A hose reel's spool overhangs a 4 mm wall arm, and this fixed piece carries its hand-turned axle, 29.6 mm in diameter, in hot washdown water. Measured outward from the arm's spool-side face, spool and hose weigh 150 N at 105 mm, the hose may pull with 300 N at up to 165 mm, a jammed crank adds 150 N at 223 mm, the spool's near wall stands at 38 mm with a 54 mm opening, and its support disc stands at 83.5 mm, with a 2 mm thrust washer before it; a second such washer lies against a retainer 11 mm behind the face. The arm has a 50.4 mm hole on the axis and four holes on a 48 mm square for M6 screws that reach 16 mm past it, while a radial brake 12 mm from the face needs a knurled M8 insert (10.2 mm over the knurl, 12.7 mm long) and a passage for its 6.4 mm pad; 1,500 a year.

The load lies beyond any bearing that fits, so length matters most. The hub runs from 7.5 mm behind the face to 80 mm in front, which leaves 3 mm of end play when dry. With all loads in one direction, and the reactions 10 mm inside the ends, the outer one is about 1.4 kN. Spread as a triangle over 30 mm, that peaks near 3.2 MPa, which is light for nylon.

PA6 runs without grease in water. It swells, so the bore is 30 mm, 0.4 mm over the axle. The end play allows for this too: soaked through, PA6 grows by about 2.5%, or 2.2 mm over the hub's 87.5 mm, and 50 K of heat adds some 0.3 mm more than the steel axle grows. That leaves 0.5 mm of the 3 mm. A collar that filled the room up to the washer, 9 mm behind the face, would leave only 1.5 mm when dry, 1 mm too little, and the spool would bind. The piece is turned from rod, then drilled and tapped.

The 80 mm body is 35 mm long, 3 mm short of the spool's wall, and gives the screws a wide base. A 50 mm collar centres it in the arm, and a 50 mm sleeve passes the opening with 2 mm all round. The M6 threads are 19 mm deep. The insert's hole is 9.7 mm wide, so the knurl bites, and 15 mm deep, with room for melted nylon. A 6.6 mm hole leads the pad on to the axle.

The part in FreeCAD (millimetres):

```python
"""Hub."""

from math import radians, tan

import FreeCAD as App
import Part
from FreeCAD import Vector

M6_D, M6_DRILL = 6, 5
EDGE = 0.5
HUB_D, HUB_L, COLLAR_D, COLLAR_L = 80, 35, 50, 7.5  # the collar leaves end play for the nylon to swell
SCREW_SQUARE = 48
HUB_TAPPED, HUB_DRILLED = 19, 23
HUB_BORE = 30
SLEEVE_L = 45
DRAG_X = 12
INSERT_HOLE = 9.7
INSERT_DRILLED = 15
PAD_HOLE = 6.6
HUB_END = HUB_L + SLEEVE_L


def drilled(d, depth):
    """A blind hole up from the origin, with the drill's point."""
    point = Part.makeCone(d / 2, 0, d / 2 / tan(radians(59)), Vector(0, 0, depth))
    return Part.makeCylinder(d / 2, depth).fuse(point)


def tapped(d, drill, thread_depth, drill_depth):
    return drilled(drill, drill_depth).fuse(Part.makeCylinder(d / 2, thread_depth))


collar = Part.makeCylinder(COLLAR_D / 2, COLLAR_L + HUB_END, Vector(0, 0, -COLLAR_L))
bore = Part.makeCylinder(HUB_BORE / 2, COLLAR_L + HUB_END, Vector(0, 0, -COLLAR_L))
hub = Part.makeCylinder(HUB_D / 2, HUB_L).fuse(collar).cut(bore).removeSplitter()

# Radius and height of each chamfered edge
rims = [
    (HUB_D / 2, HUB_L),
    (COLLAR_D / 2, HUB_END),
    # The round edges of the bore, at both ends
    (HUB_BORE / 2, -COLLAR_L),
    (HUB_BORE / 2, HUB_END),
]
edges = [
    edge
    for edge in hub.Edges
    if isinstance(edge.Curve, Part.Circle)
    and (round(edge.Curve.Radius, 3), round(edge.Curve.Center.z, 3)) in rims
]
hub = hub.makeChamfer(EDGE, edges)

screw_hole = tapped(M6_D, M6_DRILL, HUB_TAPPED, HUB_DRILLED)
for x in (-SCREW_SQUARE / 2, SCREW_SQUARE / 2):
    for y in (-SCREW_SQUARE / 2, SCREW_SQUARE / 2):
        hub = hub.cut(screw_hole.translated(Vector(x, y, 0)))

top = Vector(0, HUB_D / 2, DRAG_X)
insert_hole = drilled(INSERT_HOLE, INSERT_DRILLED).rotated(Vector(0, 0, 0), Vector(1, 0, 0), 90).translated(top)
pad_hole = Part.makeCylinder(PAD_HOLE / 2, HUB_D / 2, top, Vector(0, -1, 0))

result = hub.cut(insert_hole).cut(pad_hole).removeSplitter()
Part.show(result)
```
